Cover for the back of a six-legged toy bug, and the place where a hand pushes it onto a window. Datum: centre of the body at glass level; y to the tail.

- It sits on a flat roof, 47.4 mm up and about 25 mm square.
- Two round pegs stand on the roof at y = ±9.6 mm, 4.4 mm long, tapering from 6 to 5.85 mm.
- A child pushes it on and pulls it off by hand; no screws.
- A palm presses down with 30 N.
- Leg brackets move underneath: between 14.3 and 21.2 mm to each side they sweep a circle of 8.6 mm radius about y = ±13.5 mm, 37.2 mm up.
- The body's round crank housings stand about the same centres: 9.9 mm radius in the middle, 9.7 mm at 12.9 mm to each side, then bevelled to 8.5 mm at 14 mm.
- It should look like a beetle's armour, not a box. 60,000 a year, no mould slides.

A curved, coloured cover at this volume is an ABS moulding. The wall is 1.4 mm, and the doubly curved dome stiffens it against the palm. It is about 62 mm long and 50 mm wide, and opens straight down off its core.

Two sockets hang from the inside and stand on the roof, so the 30 N goes straight down: about 28 mm² of contact gives 1.1 MPa. Their bores start at 5.9 mm, slightly under the pegs. Two slits of 1 mm part each socket into jaws that spring open, which gives a hand-tight grip without depending on exact shrinkage.

The brackets rise to 45.8 mm, so the flanks arch over them, and the outline is widest between front and rear brackets. The tightest place is over the front crank housings, where less than 0.3 mm is left.

For the armour look, three plates are raised by 0.22 mm along the crest and wedges are sunk as deep in the flanks. Both are shallow enough to keep the wall nearly even.

The model, in FreeCAD:

```python
"""Back shell."""

import math

import FreeCAD as App
import Part
from FreeCAD import Vector

CORE_DRAFT = 0.6  # bores, ribs and pegs, degrees
LEAST_DRAFT = 0.5  # walls that must stay square, degrees
WALL = 1.1
LEAD = 0.3  # lead-in chamfers
FLOAT = 0.1  # the sockets' bores start this much under the pegs
SLIT = 1.0  # between springy jaws
BELLY = 12
TOP = 35.4
PEG_D = 6
JAW_L = 5.6  # each peg spreads the jaws of a slit socket until they lie along its taper
BACK_PEG_Y = 9.6
SHELL_PIVOT, SHELL_WALL, SHELL_RAYS = 32, 1.4, (0, 10, 20, 30, 42, 56, 73)
SHELL_ROWS = [
    (-80, 31.6, 31.4, 30.9, 30, 28.7, 27.3, 26.1),
    (-66, 30.8, 30.7, 30.3, 29.6, 28.6, 27.3, 26.2),
    (-52, 28.4, 28.3, 27.9, 27.6, 27.8, 27.5, 26.4),
    (-38, 27.5, 27.1, 26.1, 25.4, 26, 27.3, 26.6),
    (-24, 27.5, 26.8, 24.9, 24, 24.7, 27.2, 26.9),
    (-10, 27.4, 26.5, 24.3, 23.3, 24.1, 27, 27.1),
    (4, 27.7, 26.8, 24.6, 23.4, 24.4, 27.3, 27.1),
    (18, 29.1, 28, 25.7, 24.7, 25.8, 28, 27.1),
    (32, 30.7, 29.8, 28, 27.3, 28.3, 28.8, 27.1),
    (46, 33, 32.6, 31.9, 31.4, 30.8, 29.2, 27),
    (60, 35.4, 35.7, 35.4, 34, 31.8, 29.1, 26.9),
    (74, 35.5, 35.5, 35.1, 33.6, 31.2, 28.7, 26.8),
    (88, 34.6, 34.4, 33.7, 32.3, 30.3, 28.3, 26.7),
]
SHELL_PLAN = [  # one side's edge, as arcs through three points
    [(0, -27.9), (7.2, -25.5), (13.1, -19)],
    [(13.1, -19), (15.2, -12.7), (22.2, -6.2)],
    [(22.2, -6.2), (25, -3.6), (28, -1.8)],
    [(28, -1.8), (28.2, -1), (28, -0.2)],
    [(28, -0.2), (23.4, 4.2), (19.4, 10.4)],
    [(19.4, 10.4), (18.3, 16), (19.6, 23)],
    [(19.6, 23), (17, 32), (0, 38)],
]
SHELL_HEM = [(8, 42.4), (28, 39.6)]  # y and height of the lower edge
SHELL_PLATES = [  # raised along the crest; one side of each, as arcs
    [[(0, -26.7), (5, -25.4), (9.1, -21.7)], [(9.1, -21.7), (4.8, -20.5), (0, -17.6)]],
    [[(0, -12.7), (8.1, -9.9), (11.5, -6.8)], [(11.5, -6.8), (6.5, -5.2), (0, -2.6)]],
    [[(0, 5), (7.2, 8.1), (12.9, 11.3)], [(12.9, 11.3), (6.6, 13.2), (0, 16)]],
]
SHELL_PANELS = [  # wedges sunk in each flank, between two arcs from their tip
    [[(11.3, 0.3), (16, 4.2), (23, 8.9)], [(11.3, 0.3), (16.8, 0.6), (29, -1.2)]],
    [[(9.2, 20.6), (13.9, 22.7), (21, 24.8)], [(9.2, 20.6), (15.6, 16.3), (20.5, 11.5)]],
]
RELIEF = 0.22


def lean(length, angle=CORE_DRAFT):
    """What a drafted wall moves over that length."""
    return abs(length) * math.tan(math.radians(angle))


def centred(size, height, grow=0.0):
    """A rectangular wire about z at that height."""
    x, y = size[0] / 2 + grow, size[1] / 2 + grow
    corners = [(-x, -y), (x, -y), (x, y), (-x, y), (-x, -y)]
    return Part.makePolygon([Vector(a, b, height) for a, b in corners])


def arc_edge(points, height):
    """An arc through three (x, y) points at that height."""
    return Part.Arc(*[Vector(x, y, height) for x, y in points]).toShape()


def boss(d, height, angle=CORE_DRAFT):
    """A round boss of diameter d at its foot that widens upward."""
    return Part.makeCone(d / 2, d / 2 + lean(height, angle), height)


def bore(d, depth, angle, lead=LEAD):
    """A hole with a lead-in at its mouth."""
    mouth = Part.makeCone(d / 2 + lead, d / 2, lead)
    shaft = Part.makeCone(d / 2, d / 2 - lean(depth, angle), depth - lead, Vector(0, 0, lead))
    return mouth.fuse(shaft)


def socket(depth):
    """The room of a socket for a peg, along z from its mouth; two slits part it into springy jaws."""
    size = (2 * (PEG_D / 2 + WALL + LEAD), SLIT)
    slit = Part.makeLoft([centred(size, 0), centred(size, JAW_L, -lean(JAW_L))], True, True)
    return bore(PEG_D - FLOAT, depth, LEAST_DRAFT).fuse(slit).removeSplitter()


def dome(depth):
    """All that lies under the back shell's skin, or that depth below it."""
    rays = [float(a) for a in [*(-a for a in SHELL_RAYS[:0:-1]), *SHELL_RAYS]]
    rays[0], rays[-1] = rays[0] - depth, rays[-1] + depth
    sections = []
    for tilt, *radii in SHELL_ROWS:
        t = math.radians(tilt)
        points = []
        for ray, radius in zip(rays, [*radii[:0:-1], *radii]):
            a, r = math.radians(ray), radius - depth
            up = r * math.cos(a)
            points.append(Vector(r * math.sin(a), up * math.sin(t), SHELL_PIVOT + up * math.cos(t)))
        spline = Part.BSplineCurve()
        spline.interpolate(Points=points, Parameters=rays)
        sections.append(Part.Wire([spline.toShape(), Part.LineSegment(points[-1], points[0]).toShape()]))
    return Part.makeLoft(sections, True, False, False, 8)


def hem():
    """All that lies below the shell's lower edge."""
    (y0, z0), (y1, z1) = SHELL_HEM
    side = [(-60, 0), (60, 0), (60, z1), (y1, z1), (y0, z0), (-60, z0), (-60, 0)]
    return Part.Face(Part.makePolygon([Vector(-60, y, z) for y, z in side])).extrude(Vector(120, 0, 0))


def inset(edges, by, rise):
    """The counterclockwise outline of arcs moved inward and up, with sharp corners."""

    def inward(edge, parameter):
        tangent = edge.tangentAt(parameter)
        return Vector(-tangent.y, tangent.x, 0)

    up = Vector(0, 0, rise)
    corners = []
    for before, here in zip(edges[-1:] + edges[:-1], edges):
        first, second = inward(before, before.LastParameter), inward(here, here.FirstParameter)
        corners.append(here.valueAt(here.FirstParameter) + (first + second) * (by / (1 + first.dot(second))) + up)
    moved = []
    for edge, start, end in zip(edges, corners, corners[1:] + corners[:1]):
        middle = (edge.FirstParameter + edge.LastParameter) / 2
        moved.append(Part.Arc(start, edge.valueAt(middle) + inward(edge, middle) * by + up, end).toShape())
    return moved


def plan_prism(arcs, low, angle=0.0):
    """All that lies over a symmetric outline of arcs."""
    mirrored = [[(-x, y) for x, y in reversed(arc)] for arc in reversed(arcs)]
    edges = [arc_edge(arc, low) for arc in arcs + mirrored]
    base = Part.Wire(edges)
    if not angle:
        return Part.Face(base).extrude(Vector(0, 0, SHELL_PIVOT))
    top = Part.Wire(inset(edges, lean(SHELL_PIVOT, angle), SHELL_PIVOT))
    return Part.makeLoft([base, top], True, True)


seat = BELLY + TOP
shell = dome(0).cut(hem())
shell = shell.common(plan_prism(SHELL_PLAN, SHELL_PIVOT, CORE_DRAFT))

raised = dome(-RELIEF)
for plate in SHELL_PLATES:
    shell = shell.fuse(plan_prism(plate, SHELL_HEM[0][1]).common(raised)).removeSplitter()
shell = shell.cut(dome(SHELL_WALL))

sunk = dome(RELIEF)
low = SHELL_HEM[1][1]
for rear, front in SHELL_PANELS:
    for way in (1, -1):
        rear_arc, front_arc = [[(way * x, y) for x, y in arc] for arc in (rear, front)]
        start = Vector(*rear_arc[-1], low)
        corner = Vector(way * SHELL_PIVOT, start.y, low)
        end = Vector(*front_arc[-1], low)
        wire = Part.Wire([
            arc_edge(rear_arc, low),
            Part.LineSegment(start, corner).toShape(),
            Part.LineSegment(corner, end).toShape(),
            arc_edge(front_arc[::-1], low),
        ])
        wedge = Part.Face(wire).extrude(Vector(0, 0, SHELL_PIVOT))
        shell = shell.cut(wedge.cut(sunk))

# sockets for the roof's pegs; their rims stand on the roof
under_skin = dome(SHELL_WALL / 2)
holder = boss(PEG_D + 2 * WALL, SHELL_PIVOT / 2).cut(socket(SHELL_PIVOT / 2))
for way in (1, -1):
    placed = holder.translated(Vector(0, way * BACK_PEG_Y, seat))
    shell = shell.fuse(placed.common(under_skin)).removeSplitter()

result = shell
Part.show(result)
```
